Please design the diagonal that stiffens the corner between a leg and the top rail of a small robot's frame. Leg and rail are 15 x 15 mm slotted aluminium profile and meet at 90°. Measure from their inside corner.

The brace runs at 45°. Its face toward the corner meets leg and rail 120.8 mm from the corner. A tapped M3 connector fills the sharp angle at each of those two points, on the corner side; its thread is square to the brace, 51 mm along the brace from the point. The screws come from the side away from the corner.

Expect up to about 130 N along the brace, push or pull, from the boom drive and the wheels. It works indoors. We need 40 a year.

At 130 N almost any section is strong enough, so I use what the shop already has on the saw: the frame's own 15 x 15 profile in 6063-T6. Its section is about 130 mm², so the push or pull alone gives near 1 MPa. The connectors hold the brace by one face, 7.5 mm off its middle, and that bending adds about 2.6 MPa (975 N mm on about 2,800 mm⁴). Even three times the sum, at the edge of a screw hole, is only about 11 MPa, and 6063-T6 yields at about 170 MPa.

Both ends are mitred at 45° to lie flat on leg and rail. That makes the face toward the corner 170.8 mm long and the far face 200.8 mm, with the toes 142 mm from the corner.

Two 3.2 mm holes go right through for the M3 screws, 34.4 mm either side of the middle, which is 51 mm in from each end of the shorter face. They run down the middle of the slots, so the drill cuts only the profile's core. Two saw cuts and two drilled holes finish the part, and no tooling is needed.

The part in CadQuery (millimetres):

```python
"""Long brace. The origin is the middle of the brace, with Z along it; the inside corner lies toward +X, at x = 92.9."""

from math import sqrt
import cadquery as cq

PROFILE, SLOT_W, SLOT_LIP, SLOT_ROOM, SLOT_SIDE, SLOT_DEPTH, CORE_D = 15, 3.4, 1.1, 5.8, 3.2, 4.6, 2.5
HALF = PROFILE / 2
CROSS_HOLE = 3.2
LONG_SPAN = 142
CLEAT_HOLE = 51


def span(size):
    return (-size / 2, size / 2)


def profile_points():
    flank = [(HALF, SLOT_W / 2), (HALF - SLOT_LIP, SLOT_W / 2), (HALF - SLOT_LIP, SLOT_ROOM / 2), (HALF - SLOT_SIDE, SLOT_ROOM / 2), (HALF - SLOT_DEPTH, SLOT_W / 2)]
    side = [(HALF, 0.6 - HALF)] + [(x, -y) for x, y in flank] + flank[::-1] + [(HALF, HALF - 0.6)]
    return [(x * c - y * s, x * s + y * c) for c, s in ((1, 0), (0, 1), (-1, 0), (0, -1)) for x, y in side]


def profile(start, length):
    return (
        cq.Workplane("XY", origin=(0, 0, start))
        .polyline(profile_points()).close()
        .circle(CORE_D / 2)
        .extrude(length)
    )


def heel(brace_span):
    """From the corner to where the brace's inner face meets leg and rail."""
    return brace_span - PROFILE * sqrt(2)


def brace_hole(brace_span):
    return heel(brace_span) / sqrt(2) - CLEAT_HOLE


brace_span = LONG_SPAN

long, short = brace_span / sqrt(2), heel(brace_span) / sqrt(2)
mitres = (
    cq.Workplane("XZ")
    .polyline([(-HALF - 1, -long - 1), (HALF + 1, 1 - short), (HALF + 1, short - 1), (-HALF - 1, long + 1)])
    .close()
    .extrude(PROFILE, both=True)
)
cross_holes = (
    cq.Workplane("YZ", origin=(-HALF, 0, 0))
    .pushPoints([(0, z) for z in span(2 * brace_hole(brace_span))])
    .circle(CROSS_HOLE / 2)
    .extrude(PROFILE)
)

result = profile(-long, 2 * long).intersect(mitres).cut(cross_holes)
```
